The drone's right boom hangs under the wing. I need the piece between them, 6 a year. x is aft from the nose, z up from the boom's axis.

- Boom: 28 mm square, top at z 14.
- Wing: section NACA 3415, chord 300 mm, set 2° nose up, trailing edge 2.5 mm thick; leading edge at x 600, z 42. Its underside is at z 24 to 27 between the bolts.
- M5 bolts at x 645 and 800 rise through the boom into 12 mm round bosses under the wing, which end at z 22. The bosses' spacing may be off by 1 mm.
- Boom covers, 29.2 mm wide from z 2 to 23, end at x 554.5 and start again at x 849.5.
- Leads reaching up to z 21.4 enter from inboard near x 577 and 827, and run on the boom under the covers.
- A rotor presses boom and wing together with up to 430 N at one bolt. Each bolt adds 1,000 N.
- Airflow to 30 m/s, rain.

The piece carries bolt load, locates the boom, ducts leads and fairs the gap. Its top follows the wing's curve, so at this volume I print it in PA12 powder.

Two solid pillars, 20 mm long and as wide as the boom, take the load. Under the rear boss, round its longer bolt hole, the pillar bears on about 78 mm², so 1,430 N give 18 MPa.

The front boss sits in a round 12.4 mm seat and fixes the position. The rear seat and its bolt hole are 2 mm longer than wide. They only line the boom up, so an error in spacing doesn't jam it.

The rest is a shell from x 555 to 849, 33 to 40 mm wide, open below over the boom and reaching down its sides to z 2, level with the covers. It clears the wing by 0.2 mm. Two windows on the inboard side, 30 and 32 mm long and 7.5 high, let the leads in.

The part in build123d (millimetres):

```python
"""Right boom saddle."""

import math
from build123d import *

GLUE = 0.1  # gap on each side of the boom
CLEAR = {3: 3.4, 4: 4.5, 5: 5.5}  # clearance holes
WING_PLATE_Z = 320
WING = Location((600, 0, 340), (0, 2, 0))  # root leading edge, incidence
ROOT = (0, 300, 0.15, 0.03)
TRAILING_EDGE = 2.5
WING_BOLTS_X = (645, 800)
BOSS_D = 12
BOOM_Z = 298
BOOM = 28
BOOM_TOP = BOOM_Z + BOOM / 2
ROTOR_X = (132, 1272)
BOOM_END = ROTOR_X[1] + 70
COVER_T, COVER_R, COVER_Z = 0.5, 2, (300, 321)
SADDLE_ROWS = [(555, 16.5, 24), (580, 19, 32), (610, 20, 41), (700, 20, 42), (790, 20, 42), (849, 17, 38)]  # x, half width, top over the boom's axis
SADDLE_STATIONS = range(SADDLE_ROWS[0][0], SADDLE_ROWS[-1][0] + 1, 21)
SADDLE_PILLAR_L, SADDLE_WINDOWS_X = 20, ((562, 592), (811, 843))
SADDLE_SEAT_D, SADDLE_SLOT = BOSS_D + 0.4, 2  # the seats of the wing's bosses; the rear one is so much longer than wide


def rounded_face(corners):
    """A closed outline through corners (x, y) or (x, y, radius)."""
    with BuildSketch() as outline:
        Polygon(*[c[:2] for c in corners], align=None)
        for x, y, radius in (c for c in corners if len(c) == 3):
            fillet(outline.vertices().sort_by_distance((x, y, 0))[0], radius)
    return outline.face()


def row_at(rows, x):
    """The row at x, on curves that pass through the rows and never overshoot them."""
    k = min(max(sum(row[0] <= x for row in rows) - 1, 0), len(rows) - 2)

    def slope(i, j):
        near = rows[max(i - 1, 0):i + 2]
        rates = [(b[j] - a[j]) / (b[0] - a[0]) for a, b in zip(near, near[1:])]
        return 2 * rates[0] * rates[-1] / (rates[0] + rates[-1]) if rates[0] * rates[-1] > 0 else 0

    a, b = rows[k], rows[k + 1]
    h = b[0] - a[0]
    t = (x - a[0]) / h
    return [(1 + 2 * t) * (1 - t) ** 2 * a[j] + t * (1 - t) ** 2 * h * slope(k, j) + t * t * (3 - 2 * t) * b[j] + t * t * (t - 1) * h * slope(k + 1, j) for j in range(1, len(a))]


def full_round(angle, fullness):
    """A point of the unit superellipse, the angle counted from the top."""
    across, up = math.sin(angle), math.cos(angle)
    reach = (abs(across) ** fullness + abs(up) ** fullness) ** (-1 / fullness)
    return reach * across, reach * up


def foil_points(shape, side, inset, short):
    """The upper (1) or lower (-1) line of a section, from the nose to so far short of the trailing edge."""
    nose, chord, thickness, camber = shape

    def point(u):
        s = u * u
        half = 5 * thickness * chord * (0.2969 * u - 0.126 * s - 0.3516 * s ** 2 + 0.2843 * s ** 3 - 0.1036 * s ** 4) + s * TRAILING_EDGE / 2
        mean = camber * chord * (1 - ((s - 0.4) / (0.4 if s < 0.4 else 0.6)) ** 2)
        return Vector(nose + s * chord, mean + side * half)

    def inside(u):
        way = (point(u + 1e-5) - point(u - 1e-5)).normalized()
        return point(u) + Vector(way.Y, -way.X) * side * inset

    last = 1
    for _ in range(8):
        last *= math.sqrt((chord - short) / (inside(last).X - nose))
    return [inside(last * k / 16) for k in range(17)]


def root_points(y, side, inset=0, short=0):
    return foil_points(ROOT, side, inset, short)


def curve(points):
    return Edge.make_spline(points, parameters=list(range(len(points))))


def foil(lines, y=0, inset=0, short=0):
    """A whole section, flat in XY."""
    upper, lower = lines(y, 1, inset, short), lines(y, -1, inset, short)
    upper[0].Y = lower[0].Y = 0
    face = Face(Wire([curve(lower), Edge.make_line(lower[-1], upper[-1]), curve(upper)]))
    return face if face.normal_at().Z > 0 else -face


def station(y):
    """The plane of a rib."""
    return Plane.XZ.offset(-y)


def foil_body(lines, start, end, inset=0, short=0):
    with BuildPart() as body:
        loft([station(y) * foil(lines, y, inset, short) for y in (start, end)], ruled=True)
    return body.part


def fairing_body(rows, stations, inset=0):
    """A streamlined body along x through rows (x, half width, bottom, top, fullness)."""
    sections = []
    for x in stations:
        half, bottom, top, fullness = row_at(rows, x)
        ring = [full_round(k * math.pi / 12, fullness) for k in range(24)]
        points = [Vector(x, (half - inset) * across, (top + bottom) / 2 - ((top - bottom) / 2 - inset) * up) for across, up in ring]
        sections.append(Face(Wire([Edge.make_spline(points, periodic=True, parameters=list(range(25)))])))
    with BuildPart() as body:
        loft(sections)
    return body.part


def point(place, x=0, y=0, z=0):
    return (place * Location((x, y, z))).position


def duct(grow=0, bottom=COVER_Z[0] - BOOM_Z - 10):
    """The inside of the boom cover, in section."""
    half, top = BOOM / 2 + GLUE + grow, COVER_Z[1] - BOOM_Z - COVER_T + grow
    return rounded_face([(-half, bottom), (half, bottom), (half, top, COVER_R + grow), (-half, top, COVER_R + grow)])


hand = 1

skirt, seat, (front, rear) = COVER_Z[0] - BOOM_Z, WING_PLATE_Z - BOOM_Z, WING_BOLTS_X
wing = Pos(0, 0, -BOOM_Z) * WING
with BuildPart() as saddle:
    add(fairing_body([(x, half, 2 * skirt - top - 8, top, 7) for x, half, top in SADDLE_ROWS], SADDLE_STATIONS))
    split(bisect_by=Plane.XY.offset(skirt))
    add(wing * foil_body(root_points, -BOOM, BOOM, -0.2), mode=Mode.SUBTRACT)
    with Locations(wing * Pos(4, 0, -1)):
        Box(ROOT[1], 2 * BOOM, 40, align=(Align.MIN, Align.CENTER, Align.MIN), mode=Mode.SUBTRACT)
    extrude(Plane.YZ * duct(), amount=BOOM_END, dir=(1, 0, 0), mode=Mode.SUBTRACT)
    with BuildSketch(Plane.XY.offset(BOOM / 2)):
        with Locations(*[(x, 0) for x in WING_BOLTS_X]):
            Rectangle(SADDLE_PILLAR_L, BOOM + 1)
    extrude(amount=COVER_Z[1] - BOOM_TOP)
    for width, depth in ((SADDLE_SEAT_D, 30), (CLEAR[5], -seat)):  # seats and bolt holes
        with BuildSketch(Plane.XY.offset(seat)):
            with Locations((front, 0)):
                Circle(width / 2)
            with Locations((rear, 0)):
                SlotOverall(width + SADDLE_SLOT, width)
        extrude(amount=depth, mode=Mode.SUBTRACT)
    for start, end in SADDLE_WINDOWS_X:
        with Locations((start, 0, BOOM / 2)):
            Box(end - start, BOOM, 7.5, align=(Align.MIN, Align.MAX, Align.MIN), mode=Mode.SUBTRACT)
    if hand < 0:
        mirror(about=Plane.XZ, mode=Mode.REPLACE)

result = saddle.part
```
